A machine's raised deck ends on two round legs, 80 mm in diameter, each with a flat head plate on top. Take as datum the corner where the leg's inner face meets the head plate's underside. A deck beam, 60 mm high, runs toward the leg with its near side 4 mm from the leg's centre plane, from 50 mm below the datum to 10 above, and stops 390 mm short of the leg's face. Design the piece that joins beam and leg, carries up to 2.5 kN down from the beam and keeps the leg from swaying along it. Everything there is welded stainless steel. Two go into each machine, 24 a year.

The beam stops short of the leg, so the brace must reach out past its end and overlap it. I make it a triangle, 660 mm along the top and 720 mm down the leg, which gives 270 mm of overlap for welding.

It is one 8 mm plate of 304, laser-cut with three windows. A knee built from tubes would need mitred ends and a jig; here the truss comes off the sheet in one piece. The knee, the strut and the tie are each 50 mm wide.

With 2.5 kN at the middle of the overlap, 525 mm from the leg, the knee carries 2.5 × 525 / 720 × 977 / 660 = 2.7 kN. That is only 7 N/mm², so buckling decides the thickness. Taken as pin-ended over its full 977 mm, the knee buckles at about 4.3 kN, and its welded ends add to that. The windows' corners are rounded to 8 mm.

CAD program (FreeCAD, mm):

```python
"""Side brace. A knee with a strut and a tie, drawn from the leg's face and the head plate's underside."""

from math import hypot

import FreeCAD as App
import Part
from FreeCAD import Vector

DECK_Z = 1900
DECK_T = 20
UNDER_Z = DECK_Z - DECK_T
SPAN_X = 3360
LEG_D = 80
HEAD_T = 10
BRACE_T, BRACE_BAR, BRACE_X, BRACE_LOW, BRACE_TIE = 8, 50, 2660, 1150, 1570
STRUT_X = 3010


def rect(x0, x1, y0, y1, r=0):
    return shape([(x0, y0), (x1, y0), (x1, y1), (x0, y1)], r)


def shape(points, r=0):
    """A polygon with corners of radius r, as thick as the brace."""
    corners = [Vector(x, y, 0) for x, y in points]
    face = Part.Face(Part.makePolygon(corners + corners[:1]))
    solid = face.extrude(Vector(0, 0, BRACE_T))
    if r:
        upright = [e for e in solid.Edges if e.BoundBox.ZLength > BRACE_T / 2]
        solid = solid.makeFillet(r, upright)
    return solid


HEAD_Z = UNDER_Z - HEAD_T

run, drop = SPAN_X - LEG_D / 2 - BRACE_X, HEAD_Z - BRACE_LOW
strut, tie, half, top = STRUT_X - SPAN_X + LEG_D / 2, BRACE_TIE - HEAD_Z, BRACE_BAR / 2, -35
lift = BRACE_BAR * hypot(run, drop) / run
knee = lambda x: -drop * (1 + x / run) + lift  # the knee's upper edge
meets = lambda z: -run * (1 + (z - lift) / drop)

brace = shape([(0, 0), (-run, 0), (0, -drop)])
brace = brace.cut(shape([(meets(top), top), (strut - half, top), (strut - half, knee(strut - half))], 8))
brace = brace.cut(rect(strut + half, -20, tie + half, top, 8))
brace = brace.cut(shape([(meets(tie - half), tie - half), (-20, tie - half), (-20, knee(-20))], 8))

result = brace
Part.show(result)
```
